- The lower jaw of a desk clamp for a monitor arm. It holds the clamp screw and passes its thrust to a hanging steel upright, 50 mm wide.
- Datum: the front face of that upright. Two M6 screws come through it from behind, one 29 mm above the other, and reach 6 mm beyond the face.
- The M10 × 1.5 clamp screw is vertical, 29 mm ahead of the face. The jaw's upper face lies 9 mm below the lower M6 screw.
- On the screw sits an oblong pressure plate, 84 × 38 mm, with its long side parallel to the face. Its top travels from 7 to 52 mm above the jaw. The jaw must keep it from turning with the screw all the way.
- An 11.5 mm collar on the screw stops against the jaw from below.
- Thrust: 1.5 kN downward, from a screw used by hand many times. Indoors.
- 100,000 a year.

The jaw must react 1.5 kN well ahead of its fixing and also guide the pressure plate. One angle does both. It is 6 mm S355MC, 40 mm wide, made in a progressive die with a 6 mm inside bend radius and then zinc-plated.

Its upright rises 52 mm above the jaw's upper face, level with the plate's top at full travel. It stands 4 mm behind the plate's long side, so the plate cannot swing round.

The screw's thrust acts 26 mm from the upright's middle. The weakest section is at the lower M6 hole, just above the bend: 1,500 × 26 / (34 × 6² / 6) = 191 MPa, a little over half of yield.

Six millimetres is a short thread for a screw in regular use. The die therefore draws a boss 2.5 mm down from the jaw, giving 8.5 mm of M10; the boss also meets the screw's collar.

The lower M6 hole's edge falls exactly where the bend ends. Punched flat, it would distort, so both M6 holes are drilled and tapped after bending.

CAD program (OpenSCAD, mm):

```openscad
/*
Lower bracket.

The origin is on the clamp screw's axis, at the jaw's underside; Z is up.
Y points to the hanging upright, whose front face, the datum, is at Y = 29.
The constants count from the arm's pole, whose axis is 1 mm behind the screw,
and from the desk top.
*/

$fn = 96;
eps = 0.01;

STEEL_T = 6;
BRACKET_X = -28;
BRACKET_HOLES = [-19, -48, -77];
// lower bracket
JAW_W = 40;
JAW_TOP = -34;
JAW_Z = -92;
JAW_FRONT = 15;
JAW_DRILL = 8.5;
JAW_BOSS = 2.5;  // extruded under the jaw, for 8.5 mm of thread
CLAMP_X = 1;

back = BRACKET_X - CLAMP_X;
front = CLAMP_X - JAW_FRONT;
top = JAW_TOP - JAW_Z;
r = STEEL_T;  // inside radius of the bend

function arc(c, r, from, to) =
    let (n = $fn / 4)
    [for (i = [0:n]) let (a = from + (to - from) * i / n) c + r * [cos(a), sin(a)]];

// Folded sheet, seen from the side
module profile() {
    bend = [-back - STEEL_T - r, STEEL_T + r];
    polygon(concat(
        [[front, 0]],
        arc(bend, STEEL_T + r, -90, 0),
        [[-back, top], [-back - STEEL_T, top]],
        arc(bend, r, 0, -90),
        [[front, STEEL_T]]
    ));
}

// Waste outside a rounded corner, with the arc's centre at the origin
module corner(r) {
    difference() {
        square(r + eps);
        circle(r);
    }
}

module bracket() {
    difference() {
        rotate([90, 0, 90])
            linear_extrude(JAW_W, center = true)
                profile();

        for (side = [0, 1])
            mirror([side, 0, 0]) {
                translate([JAW_W / 2 - 3, front + 3, -eps])
                    rotate(-90)
                        linear_extrude(STEEL_T + 2 * eps)
                            corner(3);
                translate([JAW_W / 2 - 12, -back + eps, top - 12])
                    rotate([90, 0, 0])
                        linear_extrude(STEEL_T + 2 * eps)
                            corner(12);
            }
    }
}

// Boss under the jaw and the hole through it
module boss() {
    translate([0, 0, -JAW_BOSS])
        cylinder(h = JAW_BOSS + eps, d = JAW_DRILL + STEEL_T);
}

module jaw_hole() {
    translate([0, 0, -JAW_BOSS - eps])
        cylinder(h = JAW_BOSS + STEEL_T + 2 * eps, d = 10);
}

// Screw holes in the upright leg
module leg_holes() {
    for (i = [1:len(BRACKET_HOLES) - 1])
        translate([0, -back + eps, BRACKET_HOLES[i] - JAW_Z])
            rotate([90, 0, 0])
                cylinder(h = STEEL_T + 2 * eps, d = 6);
}

difference() {
    union() {
        bracket();
        boss();
    }
    jaw_hole();
    leg_holes();
}
```
